This arm joins the front wheel and the drive wheel on a robot's right side, and tilts ±12° on a pivot between them.

Datum: pivot axis and the arm's outer face; u to the rear, v up, in mm.
- Pivot: two flanged bushes, 28 outside, flange 35 × 1.5. A fixed block stands 27.3 inside the outer face.
- Front stub axle at (-158, 3.5): 16 mm pilot, 8 deep, M8 screw.
- Drive axle at (90, -3): 16 mm round with a flat 6.5 below its centre. It comes with its motor and leads attached. A plate with two M8 screws, 17 either side, clamps it from below.
- Brake on the outer face: three M5 screws, 36 from the drive axle, at 30°, 90° and 150°.
- Damper: M6 at (0, 52), seat 13 inside the outer face.
- Rubber stops above, 20 wide: at u = -138, 53 up, and at u = 90, 64 up.

Either wheel may take 420 N standing, 67 outside the outer face. On a 40 mm step the front wheel takes about 1.9 kN: 1.2 kN up and 1.5 kN to the rear. Outdoors. 500 a year.

Everything but the clamp's screws enters from one face, so I mill the arm from 25.4 mm plate of 6061-T6 in a single set-up. The plate's thickness just fits between the outer face and the block, with the bush's flange. The M8 threads for the clamp are cut from below in a jig.

The drive axle's seat is a slot open at the bottom. The motor is lifted in with its leads on, and the clamp closes it.

Pockets 19 mm deep save weight and leave a 6.4 mm floor. With 420 N on the front wheel, bending stays under 15 MPa. The wheel's overhang twists the arm with about 33 N m, which gives some 30 MPa. On a 40 mm step the twist grows to about 95 N m, or some 85 MPa of shear. The push to the rear bends the arm sideways with about 125 N m, or some 65 MPa, and the upright bending stays under 43 MPa. Together that is about 185 MPa, against a yield of 240 MPa. Full-depth ribs stand between the pockets.

The top edge is 21.5 mm up at the front stop and 42 mm at the rear one, so both meet rubber at 12°. At the front a pad slopes by that angle and meets its stop square. The damper's lug is cut back 13 mm.

CAD program (CadQuery, mm):

```python
"""Right rocker: the left one, mirrored. On the left one x is u and y is v; on this one x points forward, so x is -u. The outer face is z = 0."""

from math import acos, cos, radians, sin, tan
import cadquery as cq


def ring_of(radius, count, first=0):
    return [(radius * cos(radians(first + 360 * k / count)), radius * sin(radians(first + 360 * k / count))) for k in range(count)]


DRIVE_Y = 8
DRIVE_R = 95
AXLE_STEP = 248
OMNI_R = 101.5
FRONT_Y = DRIVE_Y - AXLE_STEP
PIVOT_Y, PIVOT_Z, ROCK = DRIVE_Y - 90, 98, 12
AXLE_D = 16
AXLE_FLAT = 6.5
BRAKE_SCREWS = ring_of(36, 6, 30)[:3]
ROCKER_X = 150
ROCKER_T = 25.4
ROCKER_FRONT, ROCKER_DRIVE = (FRONT_Y - PIVOT_Y, OMNI_R - PIVOT_Z), (DRIVE_Y - PIVOT_Y, DRIVE_R - PIVOT_Z)
ROCKER_LUG, LUG_X, LUG_STEP = (0, 52), 137, 36
ROCKER_PADS = [(-138, 21.5), (90, 42)]  # where the stops meet it
CLAMP_FACE = ROCKER_DRIVE[1] - AXLE_FLAT + 0.3
CLAMP_SCREW = 17
RAMP_U, RAMP_L, RAMP_BACK = -152.5, 18, 12  # a pad that meets the front stop square
ROCKER_RAMP = [(RAMP_U + u, ROCKER_PADS[0][1] + v, 8) for u, v in ((0, 0), (RAMP_L, RAMP_L * tan(radians(ROCK))), (RAMP_L + RAMP_BACK, 0))]
ROCKER = [(-176, -14.5, 16), (-176, 21.5, 16), *ROCKER_RAMP, (-13, 21.5, 8), (-11, 63, 10), (11, 63, 10), (17, 30, 8), (52, 30, 10), (66, 42, 10), (113, 42, 10),
          (131, 24, 10), (131, CLAMP_FACE, 3), (56, CLAMP_FACE, 8), (28, -28, 20), (-30, -28, 60)]
ROCKER_POCKETS, POCKET_DEPTH = [(-136, -84, -10, 15), (-78, -28, -12, 15), (26, 50, -6, 22)], 19  # u0, u1, v0, v1
POCKET_R = 7
BUSH = (25, 28, 11.5, 35, 1.5)  # bore, outside, length, flange, flange thickness
PILOT_D = 16
PILOT_DEPTH = 8
CLAMP_THREAD = 17
CLEAR = {2: 2.4, 3: 3.4, 4: 4.5, 5: 5.5, 6: 6.6, 8: 9}


def outline(corners):
    """A closed profile through corners (u, v, radius)."""
    points = [cq.Vector(u, v) for u, v, _ in corners]
    after = points[1:] + points[:1]
    profile = cq.Workplane("XY")
    for k, (_, _, radius) in enumerate(corners):
        at = points[k]
        come, go = (at - points[k - 1]).normalized(), (after[k] - at).normalized()
        half = acos(come.dot(go)) / 2
        start = at - come * (radius * tan(half))
        middle = at + (go - come).normalized() * (radius * (1 / cos(half) - 1))
        end = at + go * (radius * tan(half))
        profile = profile.lineTo(start.x, start.y) if k else profile.moveTo(start.x, start.y)
        profile = profile.threePointArc((middle.x, middle.y), (end.x, end.y))
    return profile.close()


def drilled(d, depth, tap, thread):
    """A blind hole along +y that ends in the drill's point; the tapped length is drawn at the thread's diameter."""
    return (
        cq.Workplane("XY")
        .polyline([(0, 0), (tap / 2, 0), (tap / 2, thread), (d / 2, thread), (d / 2, depth), (0, depth + 0.3 * d)])
        .close()
        .revolve(360, (0, 0, 0), (0, 1, 0))
    )


ROCKER_BRAKE_SCREWS = [(ROCKER_DRIVE[0] + u, ROCKER_DRIVE[1] + v) for u, v in BRAKE_SCREWS]
LUG_DEPTH = ROCKER_X - LUG_X


def make_left_rocker():
    u, v = ROCKER_DRIVE
    rocker = (
        outline(ROCKER)
        .extrude(-ROCKER_T)
        .pushPoints([(u, v - 10)])
        .slot2D(20 + AXLE_D, AXLE_D, 90)
        .cutThruAll()
    )
    for u0, u1, v0, v1 in ROCKER_POCKETS:
        pocket = (
            cq.Workplane("XY")
            .box(u1 - u0, v1 - v0, POCKET_DEPTH, centered=False)
            .edges("|Z")
            .fillet(POCKET_R)
            .translate((u0, v0, -POCKET_DEPTH))
        )
        rocker = rocker.cut(pocket)
    lug_relief = cq.Workplane("XY").box(44, 70 - LUG_STEP, LUG_DEPTH, centered=False).translate((-20, LUG_STEP, -LUG_DEPTH))
    rocker = (
        rocker.cut(lug_relief)
        .pushPoints([(0, 0)]).circle(BUSH[1] / 2).cutThruAll()  # H7
        .pushPoints([ROCKER_FRONT]).circle(PILOT_D / 2).cutBlind(-PILOT_DEPTH)
        .pushPoints([ROCKER_FRONT]).circle(8 / 2).cutThruAll()  # M8
        .pushPoints([ROCKER_LUG]).circle(6 / 2).cutThruAll()  # M6
        .pushPoints(ROCKER_BRAKE_SCREWS).circle(CLEAR[5] / 2).cutThruAll()
    )
    clamp_hole = drilled(6.8, CLAMP_THREAD + 5, 8, CLAMP_THREAD)
    for s in (-1, 1):
        rocker = rocker.cut(clamp_hole.translate((u + s * CLAMP_SCREW, CLAMP_FACE, -ROCKER_T / 2)))
    return rocker


def make_right_rocker():
    return make_left_rocker().mirror("YZ")


result = make_right_rocker()
```
